- Axial impeller of a pool robot's pump: at least 12 m³/h with a clean filter, up to 0.1 bar with a clogged one.
- Datum: the end of the upright shaft; water flows upward.
- Shaft: 8 mm, two flats 6 mm apart over the last 24 mm, M4 thread in its end; 2,800 rpm, clockwise seen from above, 0.22 N m, 0.45 N m peak.
- Throat around it: 73.6 mm bore, from 13 mm below the datum to 17 mm above; it flares below that.
- Fixed guard vanes stand from radius 32.5 mm outward and end 16.5 mm below the datum.
- A seal housing of 27 mm diameter ends 26 mm below it.
- Fine grit and hair get through. Chlorinated water up to 34 °C.
- 40,000 a year.

Three blades, each spanning 100°, leave 20° between them in plan. No blade covers the next, so the blades let a two-part mould open straight, with a parting that climbs along each blade and drops in the gap. So does the hub: it is straight, 16 mm across, from 11 to 21.5 mm up, and tapers only below and above that. If it tapered both ways from halfway up the blades, it would catch the mould by 0.1 mm a side above each blade's low end and below its high end. The straight part has no draft, but it is short and shrinks away from the steel.

Each blade rises 10.5 mm over its 100°, a pitch of 38 mm. At 2,800 rpm that sweeps 25 m³/h without slip, twice the need. The diameter is 72 mm, which leaves 0.8 mm all round for grit.

The hub is 27 mm long, and the blades start 11 mm up it, so they clear the guard vanes by about 2 mm.

At 0.1 bar each blade carries some 13 N. It acts about 17 mm out from the hub. The blade is 2.6 mm thick measured upright, but climbs at 37° at the hub, so its root is 2.1 mm thick and 17.5 mm long. That is about 17 MPa, comfortable for PP-GF30. The bore has two flats and grips the shaft over 6 mm at its closed end; below that it widens for draft. One screw through the 3 mm top holds it.

The part in FreeCAD (millimetres):

```python
"""Impeller. Its origin lies on the shaft's axis at the hub's lower end, 24 mm below the datum; z points up, the way the water flows."""

import math
import FreeCAD as App
import Part
from FreeCAD import Vector

fine_draft = 0.6
shaft_d = 8.0
shaft_flat = 3.0
impeller_d = 72.0
impeller_h = 27.0
blades = 3


def tan(degrees):
    return math.tan(math.radians(degrees))


def polar(r, degrees, z=0.0):
    return Vector(r * math.cos(math.radians(degrees)), r * math.sin(math.radians(degrees)), z)


def turned(profile):
    """A revolve of (radius, height) points about z."""
    points = [Vector(r, 0, z) for r, z in profile]
    face = Part.Face(Part.makePolygon(points + points[:1]))
    return face.revolve(Vector(0, 0, 0), Vector(0, 0, 1), 360)


def flatted(d, flat, z, inset=0.0):
    """A circle at height z with a flat so far from its centre, on top and below."""
    r, flat = d / 2 - inset, flat - inset
    x = math.sqrt(r * r - flat * flat)
    a, b, c, e = Vector(x, flat, z), Vector(-x, flat, z), Vector(-x, -flat, z), Vector(x, -flat, z)
    return Part.Wire([
        Part.LineSegment(a, b).toShape(),
        Part.Arc(b, Vector(-r, 0, z), c).toShape(),
        Part.LineSegment(c, e).toShape(),
        Part.Arc(e, Vector(r, 0, z), a).toShape(),
    ])


def shaft_seat(depth):
    """A bore with two flats for a motor's shaft: it grips at its far end and opens toward its mouth."""
    grip = 6
    outlines = [flatted(shaft_d + 0.04, shaft_flat + 0.02, z, -lean(max(depth - grip - z, 0))) for z in (0, depth - grip, depth)]
    return Part.makeLoft(outlines, True, True)


def around(shape, count, start=0.0):
    """A polar pattern about z."""
    return [shape.rotated(Vector(0, 0, 0), Vector(0, 0, 1), start + 360 * k / count) for k in range(count)]


def lean(height):
    return height * tan(fine_draft)


blade_span, blade_low, blade_rise, blade_t, hub_r = 100.0, 11.0, 10.5, 2.6, 8.0


def blade_section(angle, r0, r1, z0, z1):
    return Part.makePolygon([polar(r, angle, z) for r, z in ((r0, z0), (r1, z0), (r1, z1), (r0, z1), (r0, z0))])


blade_high, taper = blade_low + blade_rise, tan(1.5)

# The hub is straight over the blades' height, where both halves of the mould form it
hub = turned([
    (0, 0),
    (hub_r - blade_low * taper, 0),
    (hub_r, blade_low),
    (hub_r, blade_high),
    (hub_r - (impeller_h - 1 - blade_high) * taper, impeller_h - 1),
    (hub_r - 1.2, impeller_h),
    (0, impeller_h),
])

sections = []
for k in range(9):
    z = blade_low + blade_rise * k / 8
    sections.append(blade_section(blade_span * k / 8, hub_r - 1.5, impeller_d / 2, z - blade_t / 2, z + blade_t / 2))
blade = Part.makeLoft(sections, True, False, False, 8)

impeller = hub.fuse(around(blade, blades)).removeSplitter()
impeller = impeller.cut([shaft_seat(impeller_h - 3), Part.makeCylinder(4.3 / 2, 5, Vector(0, 0, impeller_h - 4))])

result = impeller
Part.show(result)
```
